A robot arm's joint turns in a crossed roller bearing, and this part keeps the outer ring in its housing and carries the shaft seal. We need 240 a year.

Measure down from the joint's output face. The outer ring is 66 in diameter and its top lies at 7. The housing's rim, 80 across, lies at 8 and has eight M2.5 threads on a 73 circle. The seal is 55 × 63 × 4 and runs on the turning flange, with its top at 2.5. The arm sweeps past at 2. On two of the four joints an O-ring of 79 bore and 2 cord, at 6.6, seals the robot's cover against this part's outside.

The bearing sees a tilting moment of up to 25 N m. Rain reaches the top face. Every gram counts, as the joints hang on the glass.

Everything here is round, so I turn the cap from 6061 tube, drill the screw holes on the mill, sink the counterbores and wells with flat end mills and anodise it.

The outside is 80, which stretches the O-ring a little and matches the housing. The top lies at 2.5, half a millimetre under the arm. The 63 bore takes the seal as a press fit.

The cap must press on the ring and not on the housing. Its recess is 0.9 deep over a ring that stands 1.0 above the rim, so 0.1 stays open at the rim. The screws then always load the bearing.

The tilting moment puts about 4 × 25 / (8 × 0.073) = 170 N on the worst screw, which is little for an M2.5. The heads sink into 5 mm counterbores, clear of the arm, with 2.7 mm of metal under them.

Between the screws, 32 blind wells of 4 mm take out weight from below. They leave a skin of 1.2, so no water gets through them. Their floors must be milled flat: the point of a common 118° drill runs 2 / tan 59° = 1.2 further, right through the skin.

The screws are another way in. Without sealant, rain would creep under their heads, down the holes and out through the open 0.1 at the rim, which lies below the O-ring; on the two joints without an O-ring here, that gap itself stands in the rain. So the cap goes on with neutral silicone sealant, which doesn't attack the aluminium: a thin unbroken bead round the rim, on the land of (80 - 77) / 2 = 1.5 mm outside the wells, and a smear under each screw head. The screws are tightened while it is wet, so that it squeezes down to the 0.1 and the cap still bears on the ring. What comes out at the edge is wiped off flush, as the O-ring sits just above. Whenever the cap comes off, the sealant is renewed.

The part in CadQuery (millimetres):

```python
"""Bearing cap."""

import math
import cadquery as cq

CLEAR = {2.5: 2.9, 3: 3.4, 4: 4.5, 5: 5.5, 6: 6.6}
NIP = 0.1  # stays open between cap and housing rim, so that the cap bears on the ring first; silicone seals it outside the wells
JOINT_TOP_D = 80
SEAL_OD = 63
RING_OD = 66
CAP_TOP, RING_TOP = -2.5, -7


def circle_of(diameter, count, start=0):
    return [(round(diameter / 2 * math.cos(a), 4), round(diameter / 2 * math.sin(a), 4)) for a in (math.radians(start + 360 * k / count) for k in range(count))]


CAP_HOLES = circle_of(73, 8, 22.5)

CAP_LOW, CAP_SEAT = RING_TOP - 1, CAP_TOP - 2.7
RIM_WELLS = [well for turn in range(9, 45, 9) for well in circle_of(73, 8, 22.5 + turn)]  # between the screws, they lighten the cap
RIM_WELL_D = 4
RIM_WELL_TOP = CAP_TOP - 1.2
BEARING_CAP = [(SEAL_OD, CAP_TOP), (JOINT_TOP_D, CAP_TOP), (JOINT_TOP_D, CAP_LOW + NIP), (RING_OD + 0.1, CAP_LOW + NIP), (RING_OD + 0.1, RING_TOP), (SEAL_OD, RING_TOP)]

ring = (
    cq.Workplane("XZ")
    .polyline([(d / 2, z) for d, z in BEARING_CAP])
    .close()
    .revolve(360, (0, 0, 0), (0, 1, 0))
    .faces(">Z")
    .edges()
    .chamfer(0.4)
)
ring = (
    ring.copyWorkplane(cq.Workplane("XY", origin=(0, 0, CAP_TOP)))
    .pushPoints(CAP_HOLES)
    .cboreHole(CLEAR[2.5], 5, CAP_TOP - CAP_SEAT)
)
wells = (
    cq.Workplane("XY", origin=(0, 0, CAP_LOW))
    .pushPoints(RIM_WELLS)
    .circle(RIM_WELL_D / 2)
    .extrude(RIM_WELL_TOP - CAP_LOW)
)

result = ring.cut(wells)
```
